Two 6205 ball bearings carry a drive wheel's axle. One screw at the axle's end clamps their inner rings, and this piece passes the clamping force from one ring to the other.

- Axle: 25 mm, with a k6 fit.
- Inner rings: 33.6 mm outside diameter at their faces. The piece may touch only these rings, never the seals or cages.
- The housing has a shoulder between the outer rings, 33.7 mm long with a 46 mm bore.
- The screw must not be able to press the balls against the outer rings. Up to 0.5 mm of end float in the axle is acceptable.
- Clamping force: up to 15 kN.
- It turns with the axle. Quantity: 240 a year.

The length decides whether the bearings live. At 34 mm the ring is 0.3 mm longer than the housing's shoulder, so the screw closes the inner rings on the spacer while the outer rings keep 0.3 mm of float. A shorter ring than the shoulder would let the screw load the balls.

The outside diameter of 32 mm stays inside the 33.6 mm ring faces and clears the housing's bore by 7 mm all round. The bore of 25.2 mm slides over the axle. Between its outer chamfer and the rings' own 1 mm corners some 200 mm² of end face bear, and 15 kN presses on them with 75 MPa.

That is modest for free-cutting steel, which I turn and part off from bar. The chamfers keep burrs from tilting the rings.

The model, in build123d:

```python
"""Bearing spacer."""

from build123d import *

BEARING = (25, 52, 15)  # 6205
HOUSING_L = 64
SPACER_D = 32
EDGE_BREAK = 0.3
LOW = (Align.CENTER, Align.CENTER, Align.MIN)
SLEEVE_BORE = BEARING[0] + 0.2
INNER_SPACER_L = HOUSING_L - 2 * BEARING[2]
outer = SPACER_D
inner = SLEEVE_BORE
length = INNER_SPACER_L
edges = EDGE_BREAK

with BuildPart() as part:
    Cylinder(outer / 2, length, align=LOW)
    Hole(inner / 2)
    if edges:
        chamfer(part.edges().filter_by(GeomType.CIRCLE), edges)

result = part.part
```
